A load port's door rides up and down on a carriage. The carriage's flat face stands 23 mm in front of the two guide blocks that lead it, and this part fills that gap.

Datum: the rail's centre line, midway between the blocks. The blocks sit 35 mm above and below it. Each offers a face 34 wide and 23 high, with two M4 threads 13 mm to either side of the centre line. M4 screws come through the carriage into those threads. The carriage backs the part from 65 below to 75 above the datum, and as far as 20 mm to its outer side.

If a pod's door sticks, the port's door pulls at it with up to 110 N, 480 mm above the datum. That pulls at the upper block with 810 N and presses on the lower one with 700 N. Cleanroom, dry. 50 a year.

The gap sets the thickness at 23 mm, and the blocks set the four holes. What remains open is whether to use one piece or two, and the outline.

I use one bar across both blocks. Its faces are milled together, so both blocks get the same height and the carriage isn't twisted when it is screwed down. It is 40 wide, which covers the 34 mm block faces with 3 mm to spare on each side and ends flush with the carriage's outer edge. It is 130 long, 65 each way, so it ends flush with the carriage below and covers both blocks fully.

The load is light: the lower block's 700 N on a 34 × 23 face is 0.9 MPa. 6061 aluminium is ample and keeps the moving weight down. It is milled from flat bar. The four holes are 4.5 mm, plain and straight through, so the screws clamp carriage, bar and block in one stack.

The part in FreeCAD (millimetres):

```python
"""Door spacer, drawn where it stands in the load port with the door down; z is the height over the floor.

The datum, on the rail's centre line midway between the blocks, lies at x = -60, z = 215.
The blocks bear on the face at y = -21, the carriage on the one at y = -44.
"""

import FreeCAD as App
import Part
from FreeCAD import Vector

CLEARANCE = {3: 3.4, 4: 4.5, 5: 5.5, 6: 6.6, 8: 9, 10: 11}
SCREW_HEIGHT = 22
NUT_TOP = 24
DRIVE_HEIGHT = SCREW_HEIGHT + NUT_TOP
GUIDE_HEIGHT = 24
RAIL_SUNK = 1
PORT_Y = (2, 16)
DOOR_CARRIAGE_Z = (150, 290)


def pm(half, middle=0):
    """The two places that lie half to each side of the middle."""
    return (middle - half, middle + half)


def block(xs, ys, zs):
    return Part.makeBox(xs[1] - xs[0], ys[1] - ys[0], zs[1] - zs[0], Vector(xs[0], ys[0], zs[0]))


DOOR_RAIL_SEAT = Vector(-60, PORT_Y[0] + RAIL_SUNK, 405)
DOOR_BLOCKS = [DOOR_RAIL_SEAT + Vector(0, 0, along) for along in pm(35, -190)]

x, y, _ = DOOR_RAIL_SEAT
ys = (PORT_Y[0] - DRIVE_HEIGHT, y - GUIDE_HEIGHT)
spacer = block(pm(20, x), ys, (DOOR_CARRIAGE_Z[0], DOOR_CARRIAGE_Z[1] - 10))

# Clearance holes for the door carriage's screws
holes = [
    Part.makeCylinder(CLEARANCE[4] / 2, ys[1] - ys[0] + 2, Vector(hole_x, ys[0] - 1, place.z), Vector(0, 1, 0))
    for place in DOOR_BLOCKS
    for hole_x in pm(13, place.x)
]

result = spacer.cut(holes)
Part.show(result)
```
